An electronic pipette hangs from the index finger of either hand by this hook, which must turn 30° each way about an upright axis and stay where it is set. Its inner end lies on a flat deck, from which heights count, round a fixed socket 11.3 mm across; it must squeeze an 11 x 1.5 mm O-ring on that socket by a fifth, over a recess in the deck 14 mm across and 0.4 mm deep that gives the O-ring room to spread, under a roof 2.7 mm high that reaches 17 mm from the axis, and an arc slot in the deck, 2.7 mm wide and 1.8 mm deep at 12 mm radius, ends 42.7° each side of straight back. The surrounding cap leaves 18.6 mm across at the axis and opens rearward at 53° each side, the body's back is 29 mm behind the axis, and the hook takes 20 N upward 40 mm behind it, meets ethanol wipes, and is made 10,000 times a year.

The roof's edge holds a 20 N pull with 20 × (40 + 9) / (17 + 9) = 38 N, and the ring's front edge, 9 mm forward, presses on the deck with the other 18 N.

The ring is weakest beside its bore, about 3 mm behind the axis: 18 N × 12 mm / 4.9 mm³ = 44 MPa. That is close to what PC-ABS bears, so the hook is moulded in PA6-GF30.

The ring is 2.4 mm thick and has 0.15 mm of play above and below. A 13.7 mm seat in its underside leaves the O-ring (13.7 − 11.3) / 2 = 1.2 mm, which squeezes it 20%; its friction holds the setting.

A lug in the deck's slot spans 12.7° each side, which leaves 30° of swing.

The strap is 23 mm wide and 3 mm thick, and comes down 70 mm behind the axis. That leaves nearly 40 mm for the finger.

The part in CadQuery (millimetres):

```python
"""Finger hook. It turns about Z, X points rearward, and the deck lies at Z = 140."""

from math import cos, radians, sin
import cadquery as cq

HOOK_T = 2.4
HOOK_Z = 140.15
HOOK_R = 9
HOOK_LUG, RING_SEAT = (12, 7), (13.7, 1.5)  # stop lug: radius, half angle; seat that squeezes the friction ring 20% on the socket
HOOK_PATH = [(17, 141.35, 19), (20.5, 141.9, 21), (23.5, 143.6, 22.5), (27, 146, 23), (31.5, 148, 23), (37, 149.2, 23), (43, 149, 23), (49, 147.4, 23), (55, 144.4, 23),
             (60.5, 140.2, 23), (64.5, 135.5, 23), (66.8, 131.5, 22.5), (68.5, 127.5, 19.5), (69.4, 124.8, 14.5), (69.9, 123.3, 9), (70.1, 122.7, 4.5)]  # radius, height, width
SOCKET_D = 11.4

path = [cq.Vector(r, 0, z) for r, z, _ in HOOK_PATH]
sections = []
for i, (_, _, width) in enumerate(HOOK_PATH):
    way = path[min(i + 1, len(path) - 1)] - path[max(i - 1, 0)]
    plane = cq.Plane(origin=path[i], xDir=(0, 1, 0), normal=way)
    sections.append(cq.Workplane(plane).slot2D(width, min(HOOK_T - 0.4 + 0.4 * i, 3)).val())
finger = cq.Workplane(obj=cq.Solid.makeLoft(sections))

base = cq.Workplane("XY", origin=(0, 0, HOOK_Z))
plate = (
    base.circle(HOOK_R).extrude(HOOK_T)
    .union(base.polyline([(6, -4.8), (18, -10), (18, 10), (6, 4.8)]).close().extrude(HOOK_T))
    .cut(base.circle(SOCKET_D / 2 + 0.15).extrude(HOOK_T))
    .cut(base.circle(RING_SEAT[0] / 2).extrude(RING_SEAT[1]))
)

lug_r, lug_a = HOOK_LUG[0], radians(HOOK_LUG[1])
inner, outer = lug_r - 1.2, lug_r + 1.2
lug = (
    base.moveTo(outer * cos(lug_a), -outer * sin(lug_a))
    .threePointArc((outer, 0), (outer * cos(lug_a), outer * sin(lug_a)))
    .tangentArcPoint((inner * cos(lug_a), inner * sin(lug_a)), relative=False)
    .threePointArc((inner, 0), (inner * cos(lug_a), -inner * sin(lug_a)))
    .tangentArcPoint((outer * cos(lug_a), -outer * sin(lug_a)), relative=False)
    .close()
    .extrude(-1.8)
)

result = finger.union(plate).union(lug)
```
